Two half shells make a toy's right upper arm. This is the front one.

Datum: the lift axis, on the seam; x outboard, y forward, z up.

- Shoulder stud: an eye 8.6 across and 4.4 thick, centred on the datum, with a 3.6 bore. Its 6 mm shank leaves inboard, 13° to 43° above the horizontal as the arm lifts; this half helps to stop it there.
- Rear half: a 3.5 socket on the lift axis, its floor 3.1 behind the seam. A 1.7 x 8 screw comes through it, head seat 4.2 behind the seam. A ring pushes the eye forward.
- Elbow link, centred on x 0.3: a neck 5.6 x 4 at z -9.2; a head 8 x 4.4 x 2.6 at z -6.5; 1.8 mm pegs at x 2.6 and -2.0, from y 2.2 to 4.4, to be gripped.
- A separate cap covers the top outboard of x -1.7, above z -0.9. It is glued to this half, which also fills a notch in the cap's front: 4.5 wide, centred on x 0, with a round top at z 2.25.
- The body is 8.8 inboard.
- Pull along the arm 70 N, for seconds. 50,000 a year.

The screw must not set the shoulder's friction, so this half carries a 3.4 mm spigot that passes through the eye and bottoms in the rear socket. The screw is then driven home while the ring's squeeze stays fixed. The eye bears on a 4.6 mm boss at the spigot's root.

The part is moulded in PA6-GF30 and drawn toward its seam. Its shell is about 1.1 mm thick or more round a hollow of 6.5 mm radius. A notch on the inboard side lets the shank through, and its ends stop the lift at 13° and 43°.

Two bosses grip the elbow link's pegs with 0.03 mm of press. The outer hole is round. The inner one is a slot 0.4 mm longer than wide, which takes up errors in the pegs' spacing. Webs 1 mm thick tie these bosses to the pivot.

The weak point is the 70 N pull, and it sets the material. In ABS, I estimate that the half starts to yield at about 40 N, which misses this need by 30 N. PA6-GF30 bears about 100 MPa when moist against 45 MPa for ABS, so the half should hold to about 40 x 100 / 45 = 89 N. The rear half's designer is asked for PA6-GF30 too: beside a softer half of ABS, this one would take more than its share of the pull. The cap's glue must suit nylon, such as a cyanoacrylate. The pull still has to be tried on first samples, because glass-filled nylon bears less at its weld lines.

CAD program (build123d, mm):

```python
"""Right upper arm front, moulded in PA6-GF30."""

import math
from bisect import bisect
from functools import cache
from itertools import accumulate
from build123d import *

REAR, FRONT = -1, 1  # the two sides of a seam; each shell's seam is its own plane y = 0
RIGHT, LEFT = 1, -1
DOME = "dome"
draft = 0.8
least_draft = 0.6
skin_draft = 1.5
play = 0.1
press = 0.03
line_width, line_depth = 0.5, 0.3
small_pilot = 1.35
small_clear = 1.9
small_well = 3.8
large_clear = 2.2
large_well = 4.1
well_floor = 1.3
elbow_x = 0.3
lift_low, lift_travel = 13, 30
stud_d = 6
arm_wall = 1.2
upper_arm_rows = [(-9.2, -4.9, 6.4, 5.9, 2.6), (-8.5, -6, 7.4, 6.9, 2.6), (-6.5, -7, 8, 7.5, 2.6), (-3, -7.5, 8.3, 7.8, 2.6), (0, -7.7, 8.2, 7.9, 2.6),
                  (3, -7.5, 7.7, 7.7, 2.6), (5.5, -6.4, 6.3, 6.6, 2.5), (7.4, -4.3, 4, 4.7, 2.4), (8.4, -1.9, 1.4, 2, 2.2)]
arm_room = 6.5
cap_edge = -1.7
cap_foot = -0.9
cap_notch = 4.5
band_line_z = -5.2
eye_thick = 4.4
spigot_d = 3.4
spigot_socket = 0.8
pivot_well_floor = 4.2
gusset = 1
spigot_end = eye_thick / 2 + play + spigot_socket
pivot_boss_d = {REAR: 6.6, FRONT: 4.6}
well_chamfer = 0.6
tongue_size, tongue_head = (5.6, 4), (8, 4.4, 2.6)
link_pegs, link_peg_d, link_peg_length, link_peg_z = (2.3, -2.3), 1.8, 2.2, -6.5
peg_slot, peg_room = 0.4, 0.8  # how much longer than wide the second peg's slot is, and the room under each peg


def sin(degrees):
    return math.sin(math.radians(degrees))


def cos(degrees):
    return math.cos(math.radians(degrees))


def tan(degrees):
    return math.tan(math.radians(degrees))


def polar(radius, degrees):
    return radius * cos(degrees), radius * sin(degrees)


def full_circle(degrees, fullness):
    """A point of the unit circle at fullness 2, and of nearly a square at 8."""
    return polar((abs(cos(degrees)) ** fullness + abs(sin(degrees)) ** fullness) ** (-1 / fullness), degrees)


def faired(rows, steps=16):
    """Many rows, on curves that pass through the given ones and never overshoot them."""
    runs = [math.hypot(b[0] - a[0], max(abs(v - u) for u, v in zip(a[1:4], b[1:4]))) for a, b in zip(rows, rows[1:])]
    rates = [[(v - u) / h for u, v in zip(a, b)] for a, b, h in zip(rows, rows[1:], runs)]
    slopes = [rates[0], *([2 * p * q / (p + q) if p * q > 0 else 0 for p, q in zip(a, b)] for a, b in zip(rates, rates[1:])), rates[-1]]
    return [tuple((1 + 2 * t) * (1 - t) ** 2 * a + t * (1 - t) ** 2 * h * p + t * t * (3 - 2 * t) * b + t * t * (t - 1) * h * q
                  for a, b, p, q in zip(rows[k], rows[k + 1], slopes[k], slopes[k + 1]))
            for k, h in enumerate(runs) for t in (i / steps for i in range(steps))] + [rows[-1]]


def read(keys, values, key):
    k = min(max(bisect(keys, key), 1), len(keys) - 1)
    t = (key - keys[k - 1]) / (keys[k] - keys[k - 1])
    return tuple(a + (b - a) * t for a, b in zip(values[k - 1], values[k]))


def spaced(points, count):
    """So many points at even steps along a dense line of them."""
    run = [0, *accumulate(math.dist(a[:4], b[:4]) for a, b in zip(points, points[1:]))]
    return [read(run, points, run[-1] * k / (count - 1)) for k in range(count)]


def shrunk(rows, inset):
    """The rows of the surface that lies that far inside."""
    profiles = []
    for column, inward in ((1, 1), (2, -1), (3, -1)):
        line = []
        for before, row, after in zip([rows[0], *rows], rows, [*rows[1:], rows[-1]]):
            rise, shift = after[0] - before[0], after[column] - before[column]
            step = inward * inset / math.hypot(rise, shift)
            if not line or row[0] - shift * step > line[-1][0]:
                line.append((row[0] - shift * step, row[column] + rise * step, row[4]))
        profiles.append(line)
    low, high = max(rows[0][0] + inset, *(p[0][0] for p in profiles)), min(rows[-1][0] - inset, *(p[-1][0] for p in profiles))
    keys = [[point[0] for point in p] for p in profiles]
    found = [[read(k, p, low + (high - low) * (1 - cos(turn)) / 2) for k, p in zip(keys, profiles)] for turn in range(181)]
    return [(a[0], a[1], b[1], c[1], c[2]) for a, b, c in found]


def sculpted(rows, side, inset=0, lean=skin_draft, barrel=0, nose=None):
    """Half of a smooth body, on one side of its seam, lofted through rows along z and drafted all round."""
    rows = faired(rows)
    rows = spaced(shrunk(rows, inset) if inset else rows, 22)
    middle, half_height, past, wires = (rows[0][0] + rows[-1][0]) / 2, (rows[-1][0] - rows[0][0]) / 2, 0.3, []
    for z, x0, x1, depth, fullness in rows:
        fine = []
        for turn in range(181):
            across, out = full_circle(turn, nose if nose and turn < 90 else fullness)
            y = (depth + past) * out * (1 - barrel * across ** 2) - past
            fine.append(((x0 + x1) / 2 + across * ((x1 - x0) / 2 - y * tan(lean)), side * y, z - y * tan(lean) * (z - middle) / half_height))
        points = [Vector(p) for p in spaced(fine, 21)]
        step = (points[1] - points[0]).length
        ways = [(Vector(fine[b]) - Vector(fine[a])).normalized() * step for a, b in ((0, 1), (-2, -1))]
        wires.append(Wire([Edge.make_spline(points, ways, parameters=list(range(21)), scale=False), Edge.make_line(points[-1], points[0])]))
    return (Solid.make_loft(wires) & one_side(side)).solid()


@cache
def upper_arm_skin(side, inset=0):
    return sculpted(upper_arm_rows, side, inset)


def one_side(side):
    return Solid.make_box(400, 100, 400, Plane((-200, min(side, 0) * 100, -200)))


def pin(x, z, d, side, start, end, taper=draft):
    """A round feature, d across at start, that narrows toward end (widens, if taper is negative)."""
    length = abs(end - start)
    way = Plane((x, side * start, z), x_dir=(0.6, 0, 0.8), z_dir=(0, side * (end - start), 0))
    return Solid.make_cone(d / 2, d / 2 - length * tan(taper), length, way) if taper else Solid.make_cylinder(d / 2, length, way)


def pad(outline, side, start, end, taper=draft):
    """The same for any outline in x and z."""
    near = outline.face().outer_wire()
    far = near.offset_2d(-abs(end - start) * tan(taper), kind=Kind.INTERSECTION) if taper else near
    return Solid.make_loft([Plane.XZ.offset(-side * start) * near, Plane.XZ.offset(-side * end) * far], ruled=True)


def polygon(corners, flip=1):
    return Face(Wire.make_polygon([(flip * x, z) for x, z in corners]))


def oblong(x, z, width, height, radius=0, turn=0):
    with BuildSketch() as outline:
        with Locations(Location((x, z), turn)):
            if not radius:
                Rectangle(width, height)
            elif 2 * radius < min(width, height):
                RectangleRounded(width, height, radius)
            else:
                SlotOverall(width, height)
    return outline.sketch


def stroke(*points, width=line_width):
    """The outline of a panel line: straight through two points, an arc through three."""
    if len(points) == 2:
        (x0, z0), (x1, z1) = points
        return oblong((x0 + x1) / 2, (z0 + z1) / 2, math.dist(*points), width, turn=math.degrees(math.atan2(z1 - z0, x1 - x0)))
    with BuildSketch() as outline:
        with BuildLine(mode=Mode.PRIVATE):
            path = ThreePointArc(*points)
        SlotArc(path.edge(), width)
    return outline.sketch


def turned(corners, at=Plane.XY):
    """A body of revolution about the plane's normal. Corners: radius, height, and how the line gets there: an arc's radius, or DOME for a sphere."""
    with BuildPart() as body:
        with BuildSketch(Plane.XZ):
            with BuildLine():
                for (r0, z0, *_), (r1, z1, *arc) in zip(corners, [*corners[1:], corners[0]]):
                    if arc == [DOME]:
                        centre = (r0 ** 2 - r1 ** 2 + z0 ** 2 - z1 ** 2) / (2 * (z0 - z1))
                        arc = [math.copysign(math.hypot(r0, z0 - centre), z0 - z1)]
                    RadiusArc((r0, z0), (r1, z1), *arc) if arc else Line((r0, z0), (r1, z1))
            make_face()
        revolve()
    return at * body.part.solid()


def radial(x, z, slope, side=REAR, y=0):
    """A plane whose normal lies along the seam, at that slope above +x."""
    return Plane((x, y, z), x_dir=(0, -side, 0), z_dir=(cos(slope), 0, sin(slope)))


def rod(d, start, end, at):
    return Solid.make_cylinder(d / 2, end - start, at.offset(start))


def less(body, cutters):
    for cutter in cutters:
        body = body - cutter
    return body


def screw_well(x, z, side, depth, floor=well_floor, d=large_well, clear=large_clear, taper=draft):
    return [pin(x, z, d, side, floor, depth, -taper), pin(x, z, clear, side, -3, floor, -taper)]


def well_mouth(side, skin_depth):
    """The chamfer round an arm's screw well."""
    return pin(0, 0, small_well, side, skin_depth - well_chamfer, skin_depth + 1, -45)


def mirrored(piece, plane):
    with BuildPart() as other:
        mirror(piece, about=plane)
    return other.part


def arm_hollow(side, grow=0):
    radius, floor = arm_room + grow, upper_arm_rows[0][0] + arm_wall - grow
    return turned([(0, floor), (radius - 1.6, floor + 0.15), (radius - 0.5, floor + 2), (radius, 0), (0, radius, -radius)], radial(0, 0, 90, side)) & one_side(side)


def cap_notch_outline(grow=0):
    return oblong(0, -3, 6 + cap_notch + 2 * grow, cap_notch + 2 * grow, cap_notch, 90)


def upper_arm_windows(side):
    """The opening for the cap, and the screw's well. The pivot's boss stays whole under the cap, and the front one also fills the cap's notch."""
    window = pad(polygon([(cap_edge - play, cap_foot), (11, cap_foot), (11, 11), (cap_edge - play, 11)]), side, 0, 10, -draft)
    window -= pin(0, 0, pivot_boss_d[side] - 1.5 * play, side, pivot_well_floor, -1, -draft)
    if side == FRONT:
        return [window - pad(cap_notch_outline(-0.2), side, 11, pivot_well_floor - 1, -draft)]
    return [window, *screw_well(0, 0, side, 10, pivot_well_floor, small_well, small_clear), well_mouth(side, upper_arm_rows[4][3])]


def upper_arm_seats(side):
    """The slot whose ends stop the lift, and the one that keys the elbow link."""
    low, high = 180 - lift_low, 180 - lift_low - lift_travel
    fan = polygon([(0, 0), polar(11, low), polar(11, high)])
    return [*(rod(stud_d, 4.5, 10, radial(0, 0, slope, side)) for slope in (low, high)), pad(fan, side, -0.5, stud_d / 2 + 0.2) - pin(0, 0, 9, side, -1, 5, 0),
            pad(oblong(elbow_x, upper_arm_rows[0][0], tongue_size[0] + 2 * play, 4), side, 0, tongue_size[1] / 2 + play)]


def pivot_boss(side):
    """The front one bears the eye, and the rear one squeezes the ring."""
    return pin(0, 0, pivot_boss_d[side], side, eye_thick / 2 + (play if side == REAR else 0), 11, -draft)


def pivot_gusset(side, start, slope):
    """A web from the boss to the wall."""
    return pad(oblong(*polar(6, slope), 12, gusset, turn=slope), side, start, 11, -draft)


def pivot_spigot():
    """It reaches through the eye and bottoms in the rear boss: the screw is driven home, and its torque doesn't change the ring's squeeze."""
    with BuildPart() as spigot:
        add(pin(0, 0, spigot_d, FRONT, eye_thick / 2, -spigot_end, least_draft))
        chamfer(spigot.faces().sort_by(Axis.Y)[0].edges(), 0.25)
    return spigot.part


def pivot_hole(side, skin_depth):
    """The screw's pilot in front, cored down to the wall; the spigot's socket behind."""
    if side == FRONT:
        return pin(0, 0, small_pilot + play, FRONT, -spigot_end, skin_depth - arm_wall - play, least_draft)
    return pin(0, 0, spigot_d + play, REAR, 0, spigot_end)


def round_and_slot(side, d, end, taper):
    """A round feature at the outer peg, and one that is drawn out along the line of the pegs at the inner one."""
    outer, inner = (elbow_x + x for x in link_pegs)
    return [pin(outer, link_peg_z, d, side, tongue_head[1] / 2, end, taper), pad(oblong(inner, link_peg_z, d + peg_slot, d, d), side, tongue_head[1] / 2, end, taper)]


def peg_holes(side):
    """The hole locates the link. The slot grips its peg by the flanks only, and takes up the scatter of the pegs' distance."""
    return round_and_slot(side, link_peg_d - press, tongue_head[1] / 2 + link_peg_length + peg_room, least_draft)


@cache
def make_upper_arm(hand, side):
    if hand == LEFT:
        return mirrored(make_upper_arm(RIGHT, side), Plane.YZ)
    seats = round_and_slot(side, 2 * link_peg_d, 11, -draft)  # they clasp the elbow link's head
    gussets = [pivot_gusset(side, eye_thick / 2 + 2 * play, math.degrees(math.atan2(link_peg_z, elbow_x + x))) for x in link_pegs]
    with BuildPart() as half:
        add(upper_arm_skin(side))
        add(pad(stroke((3, band_line_z), (10, band_line_z)), side, -1, 9, -draft) - upper_arm_skin(side, line_depth / 2), mode=Mode.SUBTRACT)
        add(less(arm_hollow(side), [pivot_boss(side), *seats, *gussets]), mode=Mode.SUBTRACT)
        for cutter in (*upper_arm_windows(side), *upper_arm_seats(side)):
            add(cutter, mode=Mode.SUBTRACT)
        if side == FRONT:
            add(pivot_spigot())
        add([pivot_hole(side, upper_arm_rows[4][3]), *peg_holes(side)], mode=Mode.SUBTRACT)
    return half.part


result = make_upper_arm(RIGHT, FRONT)
```
